This is the outer insulation of a three-phase comb busbar, and the part the fitter holds. Heights are from the plane on which the insert stands. Depths are from a line 19 mm behind the breakers' faces.

- Encloses a plastic insert with three copper conductors: 143.7 mm long, from 1.75 to 11.75 mm deep and 0.9 to 8.1 mm high. Feet reach down to 0, stops up to 9.55 and back to 0.45, the stub of a gate on the middle one back to 0.35, copper ears back to 1.0, sleeves forward to 12.65. It must not float.
- Nine copper necks, 5 × 1.21 mm, leave forward at height 8.35, at 13.5 mm pitch in three groups 54 mm apart, bare from depth 19.
- 690 V: 10 mm creepage between necks. Self-extinguishing.
- Room: height -1.1 to 10.3, 2 mm behind the depth line, 170 mm long.
- A flat seat for a 42.4 × 14.4 mm label, and for its tail, 10.8 mm wide, which runs 8 mm down one end face.
- A push of 250 N on the back.
- Walls under 0.8 mm do not fill reliably.
- 100,000 a year.

A shell with a lid would leave seams between the necks, so the housing is moulded round the insert in PA6-GF30 V0. The mould parts at height 7.745, the underside of the necks, where its steel can clamp them, and steps down to 4.6 at the notches between the tap-offs. The walls draft 1 degree both ways from there.

A flat front would leave 13.5 - 5 = 8.5 mm of creepage. Noses to depth 17.9 and collars to 19, with 0.8 mm walls, raise it to about 13 mm.

The skin is 1.7 mm above the insert and 0.9 below. The melt therefore runs ahead on top and presses the insert onto its feet. Pockets from below core the solid places between the necks and under six of them, and a slot cores each end wall, so the visible top stays whole.

Two bevelled notches part the tap-offs. On their bevels the skin falls to about 0.6 mm in narrow strips beside the raised bands, which is a filling risk to watch on first samples. Over the insert's stops the skin is thinner still: 9.8 - 9.55 = 0.25 mm above them and, as the draft and the 0.05 mm step at the parting line set the back face in by 0.11 mm at height 4.5, 0.45 - 0.11 = 0.34 mm behind them and 0.35 - 0.11 = 0.24 mm at the gate stub, against the 0.8 mm that fills reliably. It may stay open there and let the stops show. They are plastic and lie 10 mm or more from bare copper, so the insulation does not rest on this skin, but these spots too must be looked at on first samples.

The model, in build123d:

```python
"""Housing."""

from math import radians, tan
from build123d import *

TAP_PITCH, POLE_PITCH = 54, 13.5
TAPS = (-TAP_PITCH, 0, TAP_PITCH)
L1, L2, L3 = PHASES = (-1, 0, 1)
POLES = [tap + phase * POLE_PITCH for tap in TAPS for phase in PHASES]
FORK_W, SLOT_W, NECK_W = 8.2, 4.5, 5
FORK_TRIM = 0.5  # off the inner prong of the outer forks: 5.8 of air between phases
FORK_L, SHOULDER_L, SCREW_IN = 8.8, 0.8, 5.4  # SCREW_IN: the screw's axis from the tips
TIP_W, TIP_L, TIP_R, TRIMMED_TIP_R = 0.3, 0.9, 0.8, 0.5  # lead-in of the prongs
TIP_EASE = 0.2  # the tips' edges are broken by tumbling, not coined
ROLL_W, ROLL_H = 0.5, 0.15  # the punch rolls the upper edge of each slot's root
FORK_Z = 8.35  # middle plane of the forks
LENGTH, DEPTH, HEIGHT = 152, 30.2, 9.8  # DEPTH is over the forks
BODY_D, BODY_R = 16.2, 1.1
RIB_W, RIB_H, RIB_RAMP = 3.3, 0.4, 0.7
END = LENGTH / 2 - RIB_H
HALF_PLAN = [(0, 0), (0, -BODY_D), (END, -BODY_D), (END, -RIB_W - RIB_RAMP), (LENGTH / 2, -RIB_W), (LENGTH / 2, 0)]
NOSE_W, NOSE_D, NOSE_KNEE, NOSE_TUCK = 8.2, 17.9, 3, 0.7
COLLAR_D, COLLAR_WALL = 19, 0.8  # the thinnest wall that fills
LEDGE_ROOT, LEDGE_STEP, LEDGE_FALL = 15.2, 0.4, 0.4
NOTCHES = (-TAP_PITCH / 2, TAP_PITCH / 2)
NOTCH_W, NOTCH_DRAFT = 9.4, 3
BEVEL_TOP, BEVEL_FOOT, BEVEL_Z = 10.5, 14.2, 4.6
BAND_W, BAND_H, BAND_FRONT, SEAM = 9, 0.15, 0.25, 0.1
CORNER_R, EDGE_R, BLEND_R = 0.6, 0.5, 0.2
DRAFT, MISMATCH = 1, 0.05  # the body lies back from the cap at the parting line
CORE_WALL, CORE_TOP = 0.9, 1.3  # left round the pockets in the underside
COPPER, COPPER_R = 1.21, 0.7  # stock strip; radius of the outline's corners
SPINE_W, SPINE_L = 8.3, 115  # 10 mm2
SPINE_BACK, LEVEL_PITCH = 2.6, 2.1  # 0.89 of seamless resin between phases
EAR_W, EAR_L = 3, 1.6  # the carrier's mould clamps each spine by these and by its necks
EARS = (-TAP_PITCH / 2, TAP_PITCH / 2)
CRANK_AT, BEND_R, CRANK_ANGLE = 10.8, 1.5, {L1: 30, L2: 60, L3: 80}
FORK_REACH = DEPTH - SPINE_BACK
PARTING = FORK_Z - COPPER / 2
CARRIER_H, CARRIER_Z, CARRIER_WALL, CARRIER_DRAFT = 7.2, 4.5, 0.85, 0.5  # CARRIER_Z: its middle plane
SLEEVE_W, SLEEVE_L = NECK_W + 2 * CARRIER_WALL, 0.9  # round each neck
GROOVE_W, GROOVE_PITCH, GROOVES = 1.3, 2.8, 3  # core the ends, where spines are missing
BRIDGE_CUT = 0.8  # off its edge, under the housing's bevels
PAD_L, PAD_W, PAD_DRAFT = 5, 1.4, 5  # feet below, stops above and behind
STOP_GAP, CREST_CUT, BACK_STOP = 0.25, 0.3, 2.15  # the housing just closes over the stops, 10 or more from bare copper
STUB_W, STUB_H, STUB_L = 2, 1, 0.1  # what stays of its gate
CARRIER_L = SPINE_L + 2 * POLE_PITCH + 2 * CARRIER_WALL
CARRIER_D = SPINE_W + 2 * CARRIER_WALL
CARRIER_Y = -SPINE_BACK - SPINE_W / 2
CARRIER_PLACE = Location((0, CARRIER_Y, CARRIER_Z))
SIDES = (-1, 1)
BACK = (Align.CENTER, Align.MAX)


def lean(length, angle=DRAFT):
    return length * tan(radians(angle))


def notch_width(z):
    return NOTCH_W + 2 * lean(z - BEVEL_Z, NOTCH_DRAFT)


def level(phase):
    """Height of a spine's middle plane in the housing."""
    return CARRIER_Z - phase * LEVEL_PITCH


def seat(phase):
    return Location((phase * POLE_PITCH, -SPINE_BACK, level(phase)))


def prong(phase, side, reach=FORK_REACH):
    """Half a fork as two rows of corners (x, y, radius): from the spine out to the tip, and from the screw out to the tip."""
    neck, inner, outer = NECK_W / 2, SLOT_W / 2, FORK_W / 2 - (FORK_TRIM if side == -phase else 0)
    tip_r = TRIMMED_TIP_R if side == -phase else TIP_R
    flank = [(neck, -SPINE_W, COPPER_R), (neck, FORK_L - reach, COPPER_R), (outer, FORK_L - SHOULDER_L - reach, COPPER_R),
             (outer, TIP_L - reach, COPPER_R), (outer - TIP_W, -reach, tip_r)]
    slot = [(inner, SCREW_IN - reach, 0), (inner, TIP_L - reach, COPPER_R), (inner + TIP_W, -reach, tip_r)]
    return [[(side * x, y, r) for x, y, r in row] for row in (flank, slot)]


def conductor(phase):
    """A spine with two ears, and three necks cranked up to the fork plane; the origin is the middle of its back edge."""
    rise, angle = FORK_Z - level(phase), CRANK_ANGLE[phase]
    knee = CRANK_AT + lean(BEND_R + COPPER / 2, angle / 2)
    root = SPINE_L / 2 - TAP_PITCH
    (left, left_slot), (right, right_slot) = (prong(phase, side) for side in SIDES)
    corners = [(0, 0, 0), (-root, -SPINE_W, 0), *left, *left_slot[::-1], *right_slot, *right[::-1], (root, -SPINE_W, 0)]
    with BuildSketch() as fork:
        with BuildLine():
            FilletPolyline([(x, y) for x, y, _ in corners], radius=[r for _, _, r in corners], close=True)
        make_face()
        with Locations((0, SCREW_IN - FORK_REACH)):
            Circle(SLOT_W / 2, mode=Mode.SUBTRACT)
    with BuildPart() as comb:
        with BuildSketch(Plane.YZ):
            with BuildLine():
                FilletPolyline((EAR_L, 0), (-knee, 0), (-knee - lean(rise, 90 - angle), rise), (-FORK_REACH, rise), radius=BEND_R + COPPER / 2)
            trace(line_width=COPPER)
        extrude(amount=LENGTH / 2, both=True)
        fillet(comb.edges().filter_by(Axis.X).group_by(Axis.Y)[0], TIP_EASE)
        with BuildSketch() as plan:
            Rectangle(SPINE_L, SPINE_W, align=BACK)
            with Locations([(x, EAR_L) for x in EARS]):
                Rectangle(EAR_W, EAR_L, align=BACK)
            fillet(plan.vertices().group_by(Axis.Y)[1].sort_by(Axis.X)[1:-1], COPPER_R)
            with Locations([(tap, 0) for tap in TAPS]):
                add(fork.sketch)
        extrude(amount=HEIGHT, both=True, mode=Mode.INTERSECT)
        with Locations([(tap, SCREW_IN - FORK_REACH, rise + COPPER / 2 - ROLL_H) for tap in TAPS]):
            Cone(SLOT_W / 2 - ROLL_W, SLOT_W / 2 + ROLL_W, 2 * ROLL_H, mode=Mode.SUBTRACT)
    return comb.part


def combs():
    return [seat(phase) * conductor(phase) for phase in PHASES]


def make_carrier():
    # The first shot, round all three spines; the origin is the middle of L2's spine
    half_h, half_d = CARRIER_H / 2, CARRIER_D / 2
    pad_y = half_d - CARRIER_WALL
    with BuildPart() as carrier:
        with BuildSketch():
            RectangleRounded(CARRIER_L, CARRIER_D, CORNER_R)
        extrude(amount=half_h, both=True, taper=CARRIER_DRAFT)
        fillet(carrier.edges().group_by(Axis.Z)[0] + carrier.edges().group_by(Axis.Z)[-1], EDGE_R)
        with BuildSketch(Plane.XZ.offset(SPINE_W / 2)):
            with Locations([(tap + phase * POLE_PITCH, -phase * LEVEL_PITCH) for tap in TAPS for phase in PHASES]):
                RectangleRounded(SLEEVE_W, COPPER + 2 * CARRIER_WALL, EDGE_R)
        extrude(amount=CARRIER_WALL + SLEEVE_L)
        # Stepped grooves run out at the ends, from above on the right and from below on the left
        for side in SIDES:
            for missing, depth in (1, LEVEL_PITCH), (2, half_h):
                with BuildSketch(Location((side * (CARRIER_L / 2 + missing * POLE_PITCH), 0, side * half_h))):
                    with GridLocations(0, GROOVE_PITCH, 1, GROOVES):
                        SlotOverall(2 * len(PHASES) * POLE_PITCH, GROOVE_W)
                extrude(amount=-side * depth, taper=DRAFT, mode=Mode.SUBTRACT)
        for x in NOTCHES:
            with BuildSketch(Plane.YZ.offset(x)):
                with Locations((-half_d, half_h)):
                    Polygon((0, 0), (0, -BRIDGE_CUT * (HEIGHT - BEVEL_Z) / (BEVEL_FOOT - BEVEL_TOP)), (BRIDGE_CUT, 0), align=None)
            extrude(amount=NOTCH_W / 2 + CARRIER_WALL, both=True, mode=Mode.SUBTRACT)
        # In the housing's mould it stands on five feet, and stops keep it from the roof and the back wall
        rear = [(tap, pad_y) for tap in TAPS]
        for side, reach, spots in (-1, CARRIER_Z, rear + [(x, -pad_y) for x in NOTCHES]), (1, HEIGHT - CARRIER_Z - STOP_GAP, rear):
            with BuildSketch(Plane.XY.offset(side * (half_h - EDGE_R))):
                with Locations(spots):
                    SlotOverall(PAD_L, PAD_W)
            extrude(amount=side * (reach - half_h + EDGE_R), taper=PAD_DRAFT)
        chamfer(carrier.edges().group_by(Axis.Z)[-1], CREST_CUT)
        with BuildSketch(Plane.XZ.offset(-SPINE_W / 2)):
            with Locations([(tap, 0) for tap in TAPS]):
                SlotOverall(PAD_L, PAD_W)
        extrude(amount=-BACK_STOP, taper=PAD_DRAFT)
        add([CARRIER_PLACE.inverse() * comb for comb in combs()], mode=Mode.SUBTRACT)
    return carrier.part


def pack():
    """The carrier with its combs and the stub of its gate, as it lies in the housing."""
    parts = [CARRIER_PLACE * make_carrier(), *combs()]
    with BuildPart() as insert:
        add(parts)
        with BuildSketch(Plane.XZ.offset(SPINE_BACK - BACK_STOP)):
            with Locations((0, CARRIER_Z)):
                Rectangle(STUB_W, STUB_H)
        extrude(amount=-STUB_L)
    return insert.part


def cap():
    """The housing above the parting line, with the tops of the noses and the six ledges."""
    with BuildSketch() as ledges:
        Rectangle(2 * END, NOSE_D, align=BACK)
        with Locations([(tap, 0) for tap in TAPS]):
            Rectangle(2 * POLE_PITCH + NOSE_W, NOSE_D, align=BACK, mode=Mode.SUBTRACT)
    with BuildPart() as part:
        with BuildSketch(Plane.XY.offset(PARTING)) as plan:
            Polygon(HALF_PLAN, align=None)
            mirror(about=Plane.YZ)
            add(ledges.sketch)
            with Locations([(x, 0) for x in POLES]):
                Rectangle(NOSE_W, NOSE_D, align=BACK)
            fillet(plan.vertices(), CORNER_R)
        extrude(amount=HEIGHT - PARTING, taper=DRAFT)
        fillet(part.edges().group_by(Axis.Z)[-1], EDGE_R)
        # The ledges step down and slope toward the breaker
        with BuildPart(mode=Mode.SUBTRACT):
            with BuildSketch(Plane.YZ) as rebate:
                Polygon((-LEDGE_ROOT, HEIGHT), (-NOSE_D, HEIGHT), (-NOSE_D, HEIGHT - LEDGE_STEP - LEDGE_FALL), (-LEDGE_ROOT, HEIGHT - LEDGE_STEP), align=None)
                fillet(rebate.vertices().sort_by(Axis.Y)[1], BLEND_R)
            extrude(amount=LENGTH / 2, both=True)
            extrude(ledges.sketch, HEIGHT, mode=Mode.INTERSECT)
    return part.part


def nose():
    """The buttress under a fork, tucked in at its foot, and the collar round the neck."""
    with BuildPart() as part:
        with BuildSketch(Location((0, -BEVEL_FOOT, 0))):
            Rectangle(NOSE_W - 2 * MISMATCH, NOSE_D - MISMATCH - BEVEL_FOOT, align=BACK)
        extrude(amount=PARTING)
        draft(part.faces().sort_by(Axis.Z)[1:-1], Plane.XY.offset(PARTING), -DRAFT)
        sole = part.faces().sort_by(Axis.Z)[0]
        chamfer(sole.edges().sort_by(Axis.Y)[0], NOSE_TUCK, NOSE_KNEE, reference=sole)
        fillet(part.edges().filter_by(Axis.X, reverse=True).filter_by_position(Axis.Y, -NOSE_D, -BODY_D), CORNER_R)
        with BuildSketch(Plane.XZ.offset(BODY_D)):
            with Locations((0, FORK_Z)):
                RectangleRounded(NECK_W + 2 * COLLAR_WALL, COPPER + 2 * COLLAR_WALL, EDGE_R)
        extrude(amount=COLLAR_D - BODY_D)
    return part.part


def band():
    """The raised band over the bridge between two tap-offs, with a fine seam down its bevel."""
    brow, knee = Vector(0, -BEVEL_TOP - BAND_H, HEIGHT + BAND_H), Vector(0, -BEVEL_FOOT - BAND_FRONT, BEVEL_Z)
    with BuildPart() as part:
        with BuildSketch(Plane.YZ):
            Polygon((-EDGE_R, 0), (-EDGE_R - BAND_H, brow.Z), (brow.Y, brow.Z), (knee.Y, knee.Z), (knee.Y + lean(BEVEL_Z), 0), align=None)
        extrude(amount=BAND_W / 2, both=True)
        fillet(part.edges().filter_by(Plane.YZ).filter_by_position(Axis.Z, BAND_H, 2 * HEIGHT), EDGE_R)
        with BuildSketch(Plane(knee, x_dir=(1, 0, 0), z_dir=brow - knee).offset(SEAM)):
            Rectangle(SEAM, SEAM, rotation=45)
        extrude(amount=(brow - knee).length - 2 * SEAM)
    return part.part


def outer_body():
    """The housing's outside, solid."""
    parting = Plane.XY.offset(PARTING)
    with BuildPart() as body:
        with BuildSketch(parting) as plan:
            Polygon(HALF_PLAN, align=None)
            mirror(about=Plane.YZ)
            offset(amount=-MISMATCH, kind=Kind.INTERSECTION)
            fillet(plan.vertices(), BODY_R)
        extrude(amount=BEVEL_Z - PARTING)
        draft(body.faces().sort_by(Axis.Z)[1:-1], parting, -DRAFT)
        add(cap())
        # Two bevelled notches part the tap-offs
        for x in NOTCHES:
            for y, z in (BEVEL_FOOT, BEVEL_Z), (BEVEL_TOP, HEIGHT):
                with BuildSketch(Location((x, -y, z))):
                    Rectangle(notch_width(z), COLLAR_D - y, align=BACK)
            loft(ruled=True, mode=Mode.SUBTRACT)
            ledge_ends = body.edges().filter_by_position(Axis.X, x - notch_width(HEIGHT) / 2, x + notch_width(HEIGHT) / 2)
            fillet(ledge_ends.sort_by(Axis.Y)[:2], CORNER_R)
        # Below the bevels the notches run straight down, with round corners
        with BuildPart() as foot:
            with BuildSketch() as plan:
                add(Pos(Z=-BEVEL_Z) * body.faces().sort_by(Axis.Z)[0])
                fillet(plan.vertices().group_by(Axis.Y)[0].filter_by_position(Axis.X, -TAP_PITCH, TAP_PITCH), BODY_R)
            extrude(amount=BEVEL_Z)
            draft(foot.faces().sort_by(Axis.Z)[1:-1], Plane.XY.offset(BEVEL_Z), -DRAFT)
        with Locations([(x, 0) for x in POLES]):
            add(nose())
        with Locations([(x, 0) for x in NOTCHES]):
            add(band())
    return body.part


# The top skin is nearly twice as thick as the bottom one, so the melt leads above and presses the carrier onto its feet
back, front = CARRIER_D / 2 - CARRIER_Y + CORE_WALL, BODY_D - CORE_WALL - lean(PARTING)
pier = SLEEVE_W + CORE_WALL
corner = END - CORE_WALL - lean(PARTING) - POLES[-1] - pier / 2
# Pockets of a tap-off (x, width, back, front, height): between the necks, beside them and under the upper two
pockets = [(side * POLE_PITCH / 2, POLE_PITCH - pier, back, front, HEIGHT - CORE_TOP) for side in SIDES]
pockets += [(side * (POLE_PITCH + (pier + corner) / 2), corner, back, front, HEIGHT - CORE_TOP) for side in SIDES]
pockets += [(phase * POLE_PITCH, pier - 2 * CORE_WALL, back + SLEEVE_L, front + NOSE_TUCK, level(phase) - COPPER / 2 - CORE_WALL)
            for phase in (L1, L2)]
with BuildPart() as housing:
    add(outer_body())
    for x, width, near, far, height in pockets:
        with BuildSketch():
            with Locations([(tap + x, -near) for tap in TAPS]):
                RectangleRounded(width, far - near, CORNER_R, align=BACK)
        extrude(amount=height, taper=DRAFT, mode=Mode.SUBTRACT)
    # A slot in each end wall
    end_wall = END - lean(PARTING) - CARRIER_L / 2
    with BuildSketch():
        with Locations([(side * (CARRIER_L + end_wall) / 2, CARRIER_Y) for side in SIDES]):
            RectangleRounded(end_wall - 2 * CORE_WALL, CARRIER_D, CORNER_R)
    extrude(amount=PARTING, taper=DRAFT, mode=Mode.SUBTRACT)
    add(pack(), mode=Mode.SUBTRACT)

result = housing.part
```
